This piece is the bottom of a two-slot toaster's heating chamber and stands in a polypropylene base. Datum: the middle of the chamber, at the tops of the base's bosses; x runs along the slots.

- Four bosses for 2.9 mm screws at x ±84, y ±46.
- Two 0.5 mm end walls stand on it at x ±70.25, each with 6 mm tabs at y ±28.
- Three 0.5 mm heater cards at y 0 and ±56, with 12 mm tongues at x ±45.
- Slots are centred at y ±28. In each, two bread grids end in 2 mm wire pegs at x ±66. The pegs swing from near the slot's centre line out to 25.2 mm from it, and must stop there, short of live ribbon.
- Crumbs fall through to a tray below. Its side walls, at x ±68, reach z -5.2; it slides along y and may lift 1 mm at most.
- Main earth stud, M4, at (-86, 15).
- Room: x -95 to +90, y ±70.
- 200,000 a year.

Nearly every feature here is a hole that places something else, so one progressive die should pierce them all in one sheet. I use 0.8 mm galvanised DX51D. Zinc will suffer from long heat, and an aluminised grade can run in the same die.

The plate is 176 x 124 mm over its turned edges, with a 12 mm square seat reaching out under the earth stud. Slots of 6.4 x 1.3 mm take the wall tabs, and slots of 13 x 1 mm the heater tongues.

The peg slots are 52.4 mm long and 3.2 mm wide. Their ends stop the 2 mm pegs at 25.2 mm from the centre line, so the floor itself keeps the grids off the ribbon.

Crumbs fall through two openings of 124 x 28 mm. The sheet left between and beside them screens the plastic base from the heaters.

Both long edges turn down to z -4.6. That stiffens the plate and leaves the tray's side walls 0.6 mm to lift.

The part in FreeCAD (millimetres):

```python
"""Chassis floor. Here z counts from the table: the brief's datum, at the tops of the bosses, lies at z = 27.7."""

import math
import FreeCAD as App
import Part
from FreeCAD import Vector

SLOT_Y = 28
SHEET = 0.5
FRAME_T = 0.8
FLOOR_Z = 28.5
FLOOR_X = 88
WALL_X = 70
SIDE_Y = 61
CRUMB_W = 28
TAB_W = 6
TAB_SLOT = 1.3
CARD_T = 0.5
TONGUE_X = 45
TONGUE_W = 12
FLOOR_SCREWS = [(x, y) for x in (-84, 84) for y in (-46, 46)]
EARTH = (-86, 15)
SLOTS_Y = (-SLOT_Y, SLOT_Y)
WALL_MID, UNDER_FLOOR = WALL_X + SHEET / 2, FLOOR_Z - FRAME_T
PIVOT_Y = 22
PIVOT_Z = 178
RAIL = 2
FOOT_RAIL_AT = (-0.64, -123)
PEG_X = 66
PEG_TILT = 8
TRAY_X = 68
TRAY_Z = 13
TRAY_H = 9.5
CLEAR = 3.4


def rounded(points, length, width, radius, t):
    """Plates with rounded corners, centred on the points and on the floor's middle plane."""
    plates = []
    for x, y in points:
        box = Part.makeBox(length, width, t, Vector(x - length / 2, y - width / 2, z - t / 2))
        corners = [e for e in box.Edges if abs(e.tangentAt(e.FirstParameter).z) > 0.9]
        plates.append(box.makeFillet(radius, corners))
    return plates


def bent(length, width, height, t):
    """A strip of sheet with both sides bent down, standing on the plane z = edge."""

    def block(length, width, bottom, radius):
        box = Part.makeBox(length, width, height, Vector(-length / 2, -width / 2, bottom))
        bends = [
            e for e in box.Edges
            if abs(e.tangentAt(e.FirstParameter).x) > 0.9
            and e.CenterOfMass.z > bottom + height / 2
        ]
        return box.makeFillet(radius, bends)

    outside = block(length, width, edge, 2 * t)
    inside = block(length + 2, width - 2 * t, edge - t, t)
    return outside.cut(inside)


def chassis_slots(tabs):
    """Slots for the end walls' tabs, centred at these y, and for the heater cards' tongues."""
    tab_slots = rounded(
        [(way * WALL_MID, y) for way in (-1, 1) for y in tabs],
        TAB_SLOT, TAB_W + 0.4, 0.4, 2 * FRAME_T,
    )
    tongue_slots = rounded(
        [(x, y) for x in (-TONGUE_X, TONGUE_X) for y in (-2 * SLOT_Y, 0, 2 * SLOT_Y)],
        TONGUE_W + 1, CARD_T + 0.5, 0.4, 2 * FRAME_T,
    )
    return tab_slots + tongue_slots


def upright_slot(x, y, length, width):
    """A round-ended slot along y, cutting through the floor."""
    r, s, bottom = width / 2, (length - width) / 2, z - FRAME_T
    a = Vector(x + r, y - s, bottom)
    b = Vector(x + r, y + s, bottom)
    c = Vector(x - r, y + s, bottom)
    d = Vector(x - r, y - s, bottom)
    outline = Part.Wire([
        Part.LineSegment(a, b).toShape(),
        Part.Arc(b, Vector(x, y + s + r, bottom), c).toShape(),
        Part.LineSegment(c, d).toShape(),
        Part.Arc(d, Vector(x, y - s - r, bottom), a).toShape(),
    ])
    return Part.Face(outline).extrude(Vector(0, 0, 2 * FRAME_T))


z, edge = FLOOR_Z - FRAME_T / 2, TRAY_Z + TRAY_H + 0.6
peg = PIVOT_Y + FOOT_RAIL_AT[0] + (PIVOT_Z + FOOT_RAIL_AT[1] - UNDER_FLOOR) * math.tan(math.radians(PEG_TILT))

floor = rounded([(0, 0)], 2 * FLOOR_X, 2 * (SIDE_Y - 1), 4, FRAME_T)[0]
floor = floor.fuse(rounded([EARTH], 12, 12, 2, FRAME_T)[0])  # seat for the earth stud
floor = floor.fuse(
    bent(2 * TRAY_X + 4, 2 * (SIDE_Y + FRAME_T), FLOOR_Z - edge, FRAME_T)
).removeSplitter()  # these flanges keep the tray down

floor = floor.cut(chassis_slots(SLOTS_Y))
floor = floor.cut(rounded([(0, y) for y in SLOTS_Y], 2 * PEG_X - 8, CRUMB_W, 4, 2 * FRAME_T))

# the grids' pegs run here; the ends keep them off the heaters
peg_slots = [
    upright_slot(x, y, 2 * peg + RAIL + 0.05, RAIL + 1.2)
    for x in (-PEG_X, PEG_X) for y in SLOTS_Y
]
screw_holes = [
    Part.makeCylinder(CLEAR / 2 + 0.1, 2 * FRAME_T, Vector(x, y, z - FRAME_T))
    for x, y in FLOOR_SCREWS
]
floor = floor.cut(peg_slots + screw_holes)

result = floor.removeSplitter()
Part.show(result)
```
